- Carries the satellite receiver and compass of a spraying drone above its arm, away from heavy currents.
- Datum: the upper face of a clamp on the arm, 30 mm above the arm's axis. The clamp has an M6 thread, 12.5 mm deep down to the arm's tube, square to that face.
- The receiver is a 45 g puck, 56 mm across. Its flat underside, 42 mm across, sits 56 mm above the datum and is held by double-sided tape.
- The compass tolerates no magnetic material near it.
- Landings reach 3 g; six rotors shake it in flight.
- It should unscrew by hand if it has to be replaced after a knock.
- Rain, sun and pesticide.
- 300 a year.

The compass rules out ordinary steel, so the mast is 6061-T6. One turned piece gives stud, post and seat together, with no joint between them to work loose, and it is anodised for the weather. The stud itself could shake loose in the clamp and turn the compass, so it is set in low-strength threadlocker.

The post is 11 mm thick, which leaves a 2.5 mm shoulder round the M6 stud to bear on the clamp. At the top it flares to 22 mm, to give the tape a flat seat at the puck's centre. The stud is 10 mm long.

Under the shoulder a relief 2 mm wide and 4.6 mm across lets the thread run out, so the shoulder seats fully. That is the thinnest section. At 3 g the puck pushes with 1.3 N about 64 mm above it, which gives 9 MPa; the mast's own 18 g, its pin included, adds 2 MPa.

With a plain post, a harder knock snaps the mast there. The seated shoulder keeps the relief from bending, so it tears at about 28 N m (16.6 mm² x 310 MPa x 5.5 mm), and the stud stays in the clamp, below its face, where no hand can unscrew it. So the post has a waist 6 mm across and 8 mm long, starting 10 mm above the shoulder. That bends first, at about 10 N m (36 mm³ x 276 MPa), with 12 N m at the shoulder, and spares the arm. At 3 g the waist sees only 4 MPa.

The threadlocker holds the M6 stud with about 2 N m, too much for fingers on an 11 mm post. So a 4 mm aluminium pin, 40 mm long, is pressed crosswise through the foot below the waist, 4 mm above the shoulder; its hole is reamed to 3.98 mm after anodising. Fingers 15 mm out on each side then need 67 N each (2 N m / 30 mm), and the foot unscrews by hand even if the waist has broken. A 50 mm pin would turn more easily, but could come within about 2 mm of the neighbouring arm, which lies across this one when folded; the 40 mm pin stays 4 mm clear.

CAD program (OpenSCAD, mm):

```openscad
// Mast. z is measured from the arm's axis, so the clamp's upper face lies at z = 30.

$fn = 96;

MAST_D = 11;
MAST_FOOT = 30;
MAST_TOP = 86;
MAST_STUD_L = 10;
MAST_RELIEF_D = 4.6;
MAST_RELIEF_W = 2;
MAST_WAIST_D = 6;
MAST_WAIST_Z = [MAST_FOOT + 10, MAST_FOOT + 18];  // bends in a hard knock, before the relief tears
MAST_PIN_D = 4;  // a 40 mm aluminium pin, pressed in, turns the foot by hand
MAST_PIN_FIT = 0.02;
MAST_PIN_Z = MAST_FOOT + 4;
MAST_PROFILE = [
    [0, MAST_FOOT - MAST_STUD_L],
    [2.3, MAST_FOOT - MAST_STUD_L],
    [3, MAST_FOOT - MAST_STUD_L + 0.7],
    [3, MAST_FOOT - MAST_RELIEF_W],
    [MAST_RELIEF_D / 2, MAST_FOOT - MAST_RELIEF_W],
    [MAST_RELIEF_D / 2, MAST_FOOT],
    [MAST_D / 2, MAST_FOOT],
    [MAST_D / 2, MAST_WAIST_Z[0]],
    [MAST_WAIST_D / 2, MAST_WAIST_Z[0]],
    [MAST_WAIST_D / 2, MAST_WAIST_Z[1]],
    [MAST_D / 2, MAST_WAIST_Z[1]],
    [MAST_D / 2, MAST_TOP - 7],
    [11, MAST_TOP - 2],
    [11, MAST_TOP],
    [0, MAST_TOP]
];

module mast() {
    difference() {
        rotate_extrude()
            polygon(MAST_PROFILE);
        translate([0, 0, MAST_PIN_Z])
            rotate([0, 90, 0])
                cylinder(d = MAST_PIN_D - MAST_PIN_FIT, h = MAST_D + 1, center = true);
    }
}

mast();
```
